- Job: the winding of three neighbouring stator teeth, 20° apart, in a 20-pole motor. Two such groups in parallel make a phase.
- Each tooth's flux is 0.052 mWb; winding factor 0.945. The group must link 5.9 mWb.
- Current: 2.2 A rms continuous, 6.9 A for 2 s, potted in resin.
- Datum: motor axis, and the middle of the core (z = 0).
- Each insulated tooth is 4.74 mm wide and 12.9 mm long over its end saddles. Flanges leave 5.66 mm along the tooth, from 26.07 mm radius.
- The slot's mid-line is 10° from the tooth's; leave resin room there.
- Both ends go to 1.2 mm holes in a board, at 28.8 mm radius over the first and third tooth. Board from z = 9.85 to 11.05.
- Rear resin face at z = -9.65.
- 36,000 a year.

Linkage sets the turns: 5.9 / (0.945 × 0.052) = 120, or 40 a tooth. Enamelled copper wire of 0.4 × 0.5 mm, or 0.2 mm², takes 0.45 mm along the tooth, so 12 turns fit in 5.66 mm. Four layers of 12, 10, 10 and 8 make the 40. The wire leaves the first two teeth half a turn early, so the group has 119, within 1% of the aim. The missing turns are mostly next to the shoe, where the slot is narrowest, and neighbouring coils stay 0.6 mm apart. The continuous load is 2.2 / 0.2 = 11 A/mm², which relies on the resin to carry heat away.

Poles are 18° apart and teeth 20°, so neighbouring teeth face nearly opposite poles. The middle coil therefore runs the other way.

All three are wound from one wire. One link crosses at the rear and one at the front, so no joint is buried in resin. The two ends cross above the front turns, bend up at 0.75 mm radius, and finish 0.6 mm above the board for soldering.

The part in build123d (millimetres):

```python
"""Phase coil. Three teeth wound from one wire, without a joint. Its section is extruded along each straight and revolved, or swept along a helix, round each bend."""

import math
from build123d import *

TEETH = 18
TOOTH_PITCH = 360 / TEETH
SHEET, SHEETS = 0.35, 30
CORE_L = SHEETS * SHEET
CORE_END = CORE_L / 2
TOOTH_W = 4.2
SHOE_X, YOKE_X = 25.8, 32           # the tooth's neck, from shoe to yoke
LINER, LINER_PLAY = 0.25, 0.02      # the film, and its adhesive
COIL_IN, COIL_OUT = SHOE_X + LINER_PLAY + LINER, YOKE_X - LINER_PLAY - LINER
COIL_SEAT = TOOTH_W / 2 + LINER_PLAY + LINER
SADDLE_H = 1.2
WIRE_W, WIRE_T = 0.4, 0.5
ENAMEL = 0.05                       # grade 2, class H, both sides together; the wire is drawn bare, with this gap between turns
TURN_PITCH, LAYER_PITCH = WIRE_W + ENAMEL, WIRE_T + ENAMEL
LAYERS = [range(0, 12), range(10, 0, -1), range(2, 12), range(10, 2, -1)]  # the places that each layer fills
FIRST_X = (COIL_IN + COIL_OUT - (len(LAYERS[0]) - 1) * TURN_PITCH) / 2
GROUP = 3                           # coils in series
CORNER_R, LEAD_R = 0.6, 0.75        # inside the first layer; bends of the leads and links
FINISH_Y = -0.7                     # where the last lead turns toward its joint
FRONT_H = 4.6
BOARD_T = 1.2
BOARD_Z = CORE_END + FRONT_H
BOARD_TOP = BOARD_Z + BOARD_T
JOINT_R = 28.8
DOME_H = 1.2
LEAD_TOP = BOARD_TOP + DOME_H / 2   # the wire ends are stripped, threaded through the board while long, and cropped to this


def polar(radius, angle):
    return radius * math.cos(math.radians(angle)), radius * math.sin(math.radians(angle))


def lean(height, angle):
    return height * math.tan(math.radians(angle))


TURNS = [(FIRST_X + place * TURN_PITCH, (layer + 0.5) * LAYER_PITCH) for layer, places in enumerate(LAYERS) for place in places]
LAST_X, TOP_LIFT = TURNS[-1]
FINISH_X, START_Y = LAST_X - TURN_PITCH, COIL_SEAT + TURNS[0][1]
SADDLE_Z = CORE_END + SADDLE_H
LINK_Z = SADDLE_Z + TOP_LIFT
LEAD_Z = LINK_Z + LAYER_PITCH
LINK_Y = (polar(LAST_X, TOOTH_PITCH)[0] - FIRST_X) / math.sin(math.radians(TOOTH_PITCH))  # where the wire turns toward the next tooth
START_LEAD = [(JOINT_R, 0), (FIRST_X, 0), (FIRST_X, START_Y)]
FINISH_LEAD = [(FINISH_X, -COIL_SEAT - TOP_LIFT), (FINISH_X, FINISH_Y), (JOINT_R, 0)]


def far_end(tooth):
    """The end at which a coil steps from place to place and hands the wire on: rear, front, rear, so the middle coil runs the other way."""
    return 1 if tooth % 2 else -1


def coil_corners(tooth):
    """Point, bend radius and step along the tooth of each corner of one coil, with the lead or link at each end."""
    far = far_end(tooth)
    if tooth == 0:
        corners = [((JOINT_R, 0, LEAD_TOP), 0, 0), *(((x, y, LEAD_Z), LEAD_R, 0) for x, y in START_LEAD)]
    else:
        corners = [((FIRST_X, START_Y, -far * LINK_Z), LEAD_R, 0)]
    for (last_x, last_lift), (x, lift) in zip(TURNS, TURNS[1:]):
        y, z, r = COIL_SEAT + lift, far * (SADDLE_Z + lift), CORNER_R + lift
        corners += [((last_x, COIL_SEAT + last_lift, z), CORNER_R + last_lift, 0), ((last_x, -y, z), r, x - last_x),
                    ((x, -y, -z), r, 0), ((x, y, -z), r, 0)]
    corners.append(((LAST_X, y, z), r, 0))
    if tooth < GROUP - 1:
        return [*corners, ((LAST_X, LINK_Y, z), LEAD_R, 0)]
    rise, *lead = [(*point, LEAD_Z) for point in FINISH_LEAD]
    return [*corners, ((LAST_X, -y, z), r, -TURN_PITCH), (rise, r + LAYER_PITCH, 0),
            *((point, LEAD_R, 0) for point in lead), ((JOINT_R, 0, LEAD_TOP), 0, 0)]


def wire_moves():
    """The wire's start, and for each straight: its way and length, then the side, angle, radius and step along the tooth of the bend that follows."""
    points, radii, steps = zip(*((Vector(point).rotate(Axis.Z, -tooth * TOOTH_PITCH), radius, Vector(polar(step, -tooth * TOOTH_PITCH)))
                                 for tooth in range(GROUP) for point, radius, step in coil_corners(tooth)))
    legs = [b - a - step for a, b, step in zip(points, points[1:], steps)]
    moves, used = [], 0
    for leg, onward, radius, step in zip(legs, legs[1:], radii[1:], steps[1:]):
        way, angle = leg.normalized(), leg.get_angle(onward)
        back = lean(radius, angle / 2)
        moves.append((way, leg.length - used - back, (onward - way * way.dot(onward)).normalized(), angle, radius, step))
        used = back
    return points[0], [*moves, (legs[-1].normalized(), legs[-1].length - used, None, 0, 0, None)]


start, moves = wire_moves()
way, _, side, *_ = moves[0]
with BuildSketch(Plane(start, x_dir=side, z_dir=way)) as wire:
    Rectangle(WIRE_T, WIRE_W)
section = wire.sketch.face()
skin = [section]
for way, length, side, angle, radius, step in moves:
    skin += Shell.extrude(section.outer_wire(), way * length).faces()
    section = Pos(way * length) * section
    if not angle:
        break
    pivot = Axis(section.center() + side * radius, way.cross(side))
    if step.length:
        helix = Edge.make_helix(step.length * 360 / angle, step.length, radius, lefthand=step.dot(pivot.direction) < 0)
        skin += Solid.sweep(section.outer_wire(), Plane(pivot.position, x_dir=-side, z_dir=step) * helix, make_solid=False, is_frenet=True).faces()
    else:
        skin += Shell.revolve(section.outer_wire(), angle, pivot).faces()
    section = Pos(step) * section.rotate(pivot, angle)
with BuildPart() as wound:
    add(Solid(Shell([*skin, section])), clean=False)

result = wound.part
```
